- Small crank on the outside of a model locomotive's main wheel. It rocks the valve gear as the wheel turns.
- Datum: the wheel's axis.
- Main crankpin: 1.7 mm from the axis. Its outer end is a 0.9 mm square with two sides along the radius, above a 2 mm collar; the end is made 0.85 mm square and fills out to 0.9 mm as it is peened over. The crank is riveted on first; the pin's inner end, a square in line with the outer one, is then pushed into the wheel.
- Pivot rivet for the eccentric rod: 2.0 mm from the axis, 160 degrees round from the crankpin. Its tail, 0.55 mm before riveting and 0.6 mm after, is fixed in the crank.
- Axial room: 0.4 mm for each layer of rods, including running play.
- Load: friction and weight of a few thin links, at up to about 500 rpm.
- One piece should do for the left and right sides.
- 20,000 a year, on show and unpainted.

From the two radii and the angle between them, the pivots are 3.64 mm apart. That fixes the length.

The layer allows 0.4 mm, so the crank is stamped from 0.3 mm nickel silver, which stays bright without paint.

The timing depends on the crank's angle to the wheel. A round hole would leave that to the assembler's eye, so the hole is a 0.9 mm square, turned about 11 degrees to the crank's length. Until it is peened, the pin's 0.85 mm end leaves the crank about 3.5 degrees of play each way, which is up to 0.22 mm at the rivet. The peening must fill the hole as well as hold the crank on, but it fixes the crank at whatever angle it lies. So the riveting jig must hold the pin by its inner square, and the crank at its right angle to it, until the end is peened. The pin's inner square fits the wheel four ways. Only the right one brings the rivet 2.0 mm from the axis; the others leave it 3.7 mm or more away, so look at this before the pin is pushed home.

The eye round the square is 2.1 mm across, matching the collar beneath it, and leaves 0.41 mm at the corners. The rivet's eye is 1.5 mm, with 0.45 mm round the hole. Both are more than the sheet's thickness, which the punch needs.

The crank is flat and has no relief, so it turns over for the other side. It also fits its pin the wrong way up, which puts the rivet at the right radius but 1.37 mm out of place, and upsets the timing. The riveting jig must show which face is up for the left and for the right.

CAD program (CadQuery, mm):

```python
"""Return crank.

The origin is on the main crankpin's axis, not the wheel's; x runs to the rivet.
z points outward on the left side and inward on the right.
"""

import math
import cadquery as cq

ROD_T = 0.3
CRANK_R = 1.7
RETURN_R = 2
RETURN_LEAD = 160
RETURN_X = RETURN_R * math.cos(math.radians(RETURN_LEAD)) - CRANK_R
RETURN_Y = RETURN_R * math.sin(math.radians(RETURN_LEAD))
RETURN_L, RETURN_SET = math.hypot(RETURN_X, RETURN_Y), math.atan2(RETURN_Y, RETURN_X)
EYE_D = 1.7
TAIL_D = 0.6
CRANK_SQUARE = 0.9
COLLAR_D = 2
RIVET_FAST = TAIL_D
SHANK_W = 0.9

shank = cq.Workplane("XY").center(RETURN_L / 2, 0).rect(RETURN_L, SHANK_W).extrude(ROD_T)
crank_eye = cq.Workplane("XY").circle((COLLAR_D + 0.1) / 2).extrude(ROD_T)
rivet_eye = cq.Workplane("XY").center(RETURN_L, 0).circle((EYE_D - 0.2) / 2).extrude(ROD_T)

rivet_hole = cq.Workplane("XY").center(RETURN_L, 0).circle(RIVET_FAST / 2).extrude(ROD_T)
crank_square = (
    cq.Workplane("XY")
    .transformed(rotate=(0, 0, -math.degrees(RETURN_SET)))
    .rect(CRANK_SQUARE, CRANK_SQUARE)
    .extrude(ROD_T)
)

result = shank.union(crank_eye).union(rivet_eye).cut(rivet_hole).cut(crank_square)
```
